A plunger switch tells a plastering machine when its top bracket has met the ceiling. Design what holds the switch below the bracket's steel deck. Datum: the deck's underside.

- Welded to the deck, hanging straight down.
- The switch body is 36 mm wide, 20 mm thick and 40 mm high; its lower end is 104 mm below the datum. It seats flat on this piece.
- Two M4 × 30 screws pass through the body, 20 mm apart, 94 mm below the datum. They must go in from the switch's side, with one tool.
- The plunger rises through the deck, 10 mm from the seat.
- On the side away from the switch, a fixed arm slides past 13 mm behind the seat.
- Someone may knock the switch with 100 N while carrying the bracket; it must not bend.
- 150 a year.

The knock sets the thickness. 100 N at the lower end makes 100 × 104 = 10.4 N m at the weld. The rounded corners leave 30 mm of straight edge there; at 4 mm thick it sees 130 MPa, well within S235. At 2 mm it would be 520 MPa and stay bent.

Four millimetres also solves the screws. Driven from one side, they need a thread behind the switch, so the plate is tapped M4 and gives nearly six turns of thread. It leaves 9 mm to the passing arm. The screws' tips stand out 6 mm behind it, which still keeps them 3 mm clear of the arm's path.

The outline is a plain rectangle, 36 × 104 mm, as wide as the switch and ending level with it, so no edge sticks out to catch the cable; only the screws' tips do, at the back. The corners have a 3 mm radius. A folded bracket would be stiffer but needs a press-brake setup for one small piece. This is cut by laser along with other plate, tapped, welded to the deck and coated with it, the threads plugged.

The part in CadQuery (millimetres):

```python
"""Feeler tab. Hangs the ceiling switch from the deck.

The origin is at its lower end, 104 mm below the deck's underside, in the middle of its thickness; z points up.
"""

import cadquery as cq

SHEET = 2
PLATE = 4
CEILING = 2900
PAD_H = 10
FEELER_PRESSED = 4  # the switch that feels the ceiling trips at 2, and the jack runs on 2
SWITCH_W = 36
SWITCH_TIP = 120
SWITCH_HOLES = [(-10, 10), (10, 10)]
FEELER_Z = CEILING + FEELER_PRESSED - SWITCH_TIP


height = CEILING - PAD_H - SHEET - FEELER_Z

result = (
    cq.Workplane("YZ")
    .box(SWITCH_W, height, PLATE, centered=(True, False, True))
    .edges("|X")
    .fillet(3)
    .cut(cq.Workplane("YZ").pushPoints(SWITCH_HOLES).circle(4 / 2).extrude(PLATE, both=True))
)
```
